- Front half of the shell round a drone's stabilised camera; it holds the window.
- Datum: the joint with the rear half, y forward, on the lens's axis. There the rear half is 27 mm wide and 24 mm high outside, with 4.5 mm corners. The two halves are bonded.
- The lens reaches y 8.2; its front ring is 12 mm across, its glass 9 mm. It takes in 88° from corner to corner at f/2.8, on a 13.2 × 8.8 mm sensor.
- Window: glass, 17 × 11 × 0.7 mm with 2 mm corners, bonded.
- The camera tilts about a crosswise axis at y −7. Everything must stay within 20.8 mm of that axis.
- The camera gives off 1.5 W; its motors can stabilise only a light load.
- Rotor shake, dust, 0 to 40 °C.
- 20,000 a year.

The hood must be light, hold glass true and help to shed 1.5 W. A thin die casting in aluminium A380 does that, where plastic would keep the heat in.

It continues the rear half's 27 × 24 mm outline and narrows forward to 23.4 × 19.6 mm. The taper is also its draft, and it keeps the front edge 1.6 mm inside the tilting limit, where a straight shell would leave 0.4 mm. The wall is 1.33 to 1.35 mm at the joint.

A raised frame 1.4 mm high, 20.8 × 14.8 mm, surrounds the window. The glass lies in a recess with 0.1 mm all round for adhesive, on a ledge about 1 mm wide, and ends 0.2 mm below the frame's front, so the metal meets the ground first. The opening behind it is 15 × 9 mm at its back. If the whole corner beam passes the 9 mm glass, the lens's 2.9 mm pupil lies at most 3.1 mm behind its front. The picture's top edge, at 28°, then passes the ledge's front, 1.8 mm ahead of the lens, at 1.5 + 4.9 × tan 28° = 4.1 mm above the axis, 0.5 mm inside the opening, which is 9.1 mm high there.

The farthest edge, 17.9 mm ahead of the tilt axis and 7.2 mm above it, turns at a radius of 19.3 mm and clears the limit by 1.5 mm.

The front wall's inside lies at y 8.35. A flat wall there would be only 0.15 mm ahead of the lens's ring, which stands behind the ledge above and below the opening. Casting tolerances can use that up, and the lens would then hold the joint open. So the ledge's back has a round relief 13 mm across and 0.3 mm deep; it leaves 0.45 mm of air, and 1.35 mm of metal behind the glass.

Without draft, the walls of the recess and of the opening would drag in the die. Both have 2°, widening forward, which takes less than 0.1 mm off the ledge. The relief has 2° too, widening rearward.

The model, in CadQuery:

```python
"""Camera hood. The origin is on the tilt axis, 7 mm behind the joint with the rear half; y points forward, z up."""

import cadquery as cq

CAMERA_HALF = (13.5, 12)
CAMERA_FRONT = 16.5
CAMERA_SPLIT = 7


def oblong(high, wide, r):
    """A rounded rectangle, high along z and wide along x."""
    return cq.Sketch().rect(high, wide).vertices().fillet(r)


def prism(sketch, y0, y1, draft):
    """A sketch at y0, carried to y1; it narrows on the way by draft (degrees)."""
    return cq.Workplane("ZX", origin=(0, y0, 0)).placeSketch(sketch).extrude(y1 - y0, taper=draft)


def camera_loft(rows, inset=0.0):
    """Sections (y, drawn in at the sides, at top and bottom, corner radius) of the camera's housing."""
    x, z = CAMERA_HALF
    sections = [
        oblong(2 * (z - high - inset), 2 * (x - side - inset), r - inset).moved(cq.Location((0, 0, y)))
        for y, side, high, r in rows
    ]
    return cq.Workplane("ZX").placeSketch(*sections).loft(ruled=True)


CAMERA_WALL = 1.3
HOOD_ROWS = [(CAMERA_SPLIT, 0, 0, 4.5), (14, 0.4, 0.6, 4.5), (CAMERA_FRONT, 1.8, 2.2, 4)]
CAVITY_ROWS = [(CAMERA_SPLIT - 1, -0.05, -0.05, 4.5), (13.3, 0.5, 0.7, 4.5), (CAMERA_FRONT - 1.15, 1.8, 2.2, 4)]
WINDOW = (17, 11, 0.7)


def make_camera_hood():
    wide, high, _ = WINDOW
    hood = camera_loft(HOOD_ROWS)
    hood = hood.union(prism(oblong(14.8, 20.8, 3.5), CAMERA_FRONT, CAMERA_FRONT + 1.4, 10))
    hood = hood.cut(camera_loft(CAVITY_ROWS, CAMERA_WALL))
    hood = hood.cut(prism(cq.Sketch().circle(6.5), 15, CAMERA_FRONT - 0.85, 2))  # relief for the lens's ring
    # the window's recess and the opening widen forward, for the die
    hood = hood.cut(prism(oblong(high + 0.2, wide + 0.2, 2.1), CAMERA_FRONT + 0.5, 19, -2))
    return hood.cut(prism(oblong(high - 2, wide - 2, 1), 15, 18, -2))


result = make_camera_hood()
```
